- Keeps four battery sockets in their holder on a drone while the plugs are pulled out by hand.
- Datum: the middle of the row, on the sockets' rear face, level with their undersides; mm.
- Sockets: 34 wide, 26 high, at a pitch of 42. Front and rear face each have a recess 24 wide, 4 high and 0.8 deep, centred 6 up; ribs of the holder lie in the front ones.
- Holder: posts 7.6 wide between and beside the sockets, flush with the rear face. Each has a 2.3 pilot hole at x 0, ±42 and ±84, 6 up.
- Batteries stand as close as 15 behind that face, and fingers must reach between.
- Load: a hand's pull, upward, on one plug at a time.
- The contacts carry up to 50.4 V.
- Sixty a year.

Fingers need the 15 mm behind the sockets, so the part is a plain bar only 3 mm thick. It is 176 mm long, to cover the outer posts, and 12 mm high, centred on the pilot holes. Five 3.2 mm holes take tapping screws.

The holder's ribs hold a socket only in front. The pull on its plug acts midway between the faces, 8 mm behind them, and so tends to tip the socket; friction alone wouldn't hold its rear face down. Four ribs on the bar's face, 22 × 3.6 mm and 0.7 mm high, enter the rear recesses and lock the sockets by shape there too. They are 0.2 mm clear above and below, and 0.1 mm short of the recess's floor, so the bar still seats on the posts.

PA12 insulates, and sintering forms ribs and holes in one go. For 60 bars a year a mould wouldn't pay.

The model, in CadQuery:

```python
"""Socket clamp. Bar that shuts the sockets into their holder.
Drawn in the drone's frame, x along the row, y to the rear and z up: the brief's datum lies at (0, -118, 722)."""

import cadquery as cq

PRINT_GAP = 0.2
QS8_SIZE = (34, 16, 26)
QS8_RECESS = (24, 0.8, 4)
PACK_SOCKET_PITCH, PACK_SOCKET_Y, PACK_SOCKET_Z, BRIDGE_SCREW_H = 42, -126, 722, 6
SOCKET_CLAMP_T = 3


def pack_socket_xs():
    return [(k - 1.5) * PACK_SOCKET_PITCH for k in range(4)]


def clamp_screw_xs():
    return [(k - 2) * PACK_SOCKET_PITCH for k in range(5)]


def socket_keys(side):
    """Ribs that lie in the recesses of the sockets' front (-1) or rear (1) faces, and hold them against the plugs' pull."""
    (length, deep, high), face, z = QS8_RECESS, PACK_SOCKET_Y + side * QS8_SIZE[1] / 2, PACK_SOCKET_Z + BRIDGE_SCREW_H
    return (
        cq.Workplane("XZ", origin=(0, face, z))
        .pushPoints([(x, 0) for x in pack_socket_xs()])
        .rect(length - 2, high - 2 * PRINT_GAP)
        .extrude(side * (deep - 0.1))
    )


back, z = PACK_SOCKET_Y + QS8_SIZE[1] / 2, PACK_SOCKET_Z + BRIDGE_SCREW_H
clamp = (
    cq.Workplane("XZ", origin=(0, back, z))
    .rect(4 * PACK_SOCKET_PITCH + 8, 2 * BRIDGE_SCREW_H)
    .extrude(-SOCKET_CLAMP_T)
    .edges("|Y")
    .fillet(2)
    .pushPoints([(x, 0) for x in clamp_screw_xs()])
    .circle(1.6)
    .cutBlind(-SOCKET_CLAMP_T)
    .union(socket_keys(1))
)

result = clamp
```
